The service hatch at the robot's tail needs something solid to screw to, since the skirt around it is only 2.2 mm of formed black ABS.

From the centre of the hatch: the skirt's opening is 300 x 96 with 12 mm corners, and your part goes behind it. The hatch panel is 298 x 94. It presses a sponge gasket, 6 thick, down to 4 against your front face, which takes about 250 N in all, and M4 screws hold it. Two cam locks also hold the panel: their cams swing in behind your part at the left and right ends, with their near face 6.2 behind your front face.

A hand has to get through, so leave at least 235 x 50 clear. The joint must keep out rain and hose splash. We build 20 robots a year.

A flat frame does this. I cut it from black ABS sheet, the same plastic as the skirt, so one adhesive suits both faces and they expand alike. A CNC router cuts it, with no tool to make for 20 a year. It must not go on a laser: ABS this thick melts and catches fire there, and its fumes hold hydrogen cyanide.

The cams settle the thickness: 6 mm leaves them 0.2 to swing in, and still holds a heat-set M4 insert 6 long. Extruded sheet can run 5% over, to 6.3, and would then jam the cams, so measure it: if it is over 6.1, the router skims the back to 6.

Outside it measures 324 x 120, which laps the skirt by 12 all round for the bond. The mouth is 264 x 60, so a ledge 18 wide shows inside the opening and the gasket gets a land of about 17.

Eight screws stand 9 in from the opening's edge, on 282 x 78, four along each long side. That is about 30 N a screw, and at 94 mm apart they keep the panel's squeeze even. Their 5 mm holes keep 6.5 of material to the mouth. They are drilled on the router, as the inserts need a true bore.

The part in FreeCAD (millimetres):

```python
"""Hatch surround."""

import FreeCAD as App
import Part
from FreeCAD import Vector

INSERT = {4: (5, 6), 6: (7, 12)}  # heat-set inserts: hole, length
HATCH = (300, 96)
PANEL_R = 12
PANEL_SCREW_IN = 9
SURROUND_T = 6
SURROUND_LAP = 12
SURROUND_LEDGE = 18
HATCH_BAYS = (3, 1)


def border(size, bays):
    """Points evenly spaced round a rectangle, with so many spaces along each side."""
    return [(size[0] * (i / bays[0] - 0.5), size[1] * (j / bays[1] - 0.5)) for i in range(bays[0] + 1) for j in range(bays[1] + 1) if i in (0, bays[0]) or j in (0, bays[1])]


def wider(size, margin):
    return [v + 2 * margin for v in size]


def rounded_plate(size, r, t):
    """A plate centred on the origin, standing on z = 0, with rounded corners."""
    plate = Part.makeBox(size[0], size[1], t, Vector(-size[0] / 2, -size[1] / 2, 0))
    corners = [e for e in plate.Edges if abs(e.CenterOfMass.z - t / 2) < 1e-6]
    return plate.makeFillet(r, corners)


HATCH_MOUTH = wider(HATCH, -SURROUND_LEDGE)
HATCH_SCREWS = border(wider(HATCH, -PANEL_SCREW_IN), HATCH_BAYS)
size = wider(HATCH, SURROUND_LAP)
mouth = HATCH_MOUTH
screws = HATCH_SCREWS

frame = rounded_plate(size, PANEL_R, SURROUND_T)
frame = frame.cut(rounded_plate(mouth, PANEL_R / 2, SURROUND_T))
frame = frame.cut([Part.makeCylinder(INSERT[4][0] / 2, SURROUND_T, Vector(x, y, 0)) for x, y in screws])

result = frame
Part.show(result)
```
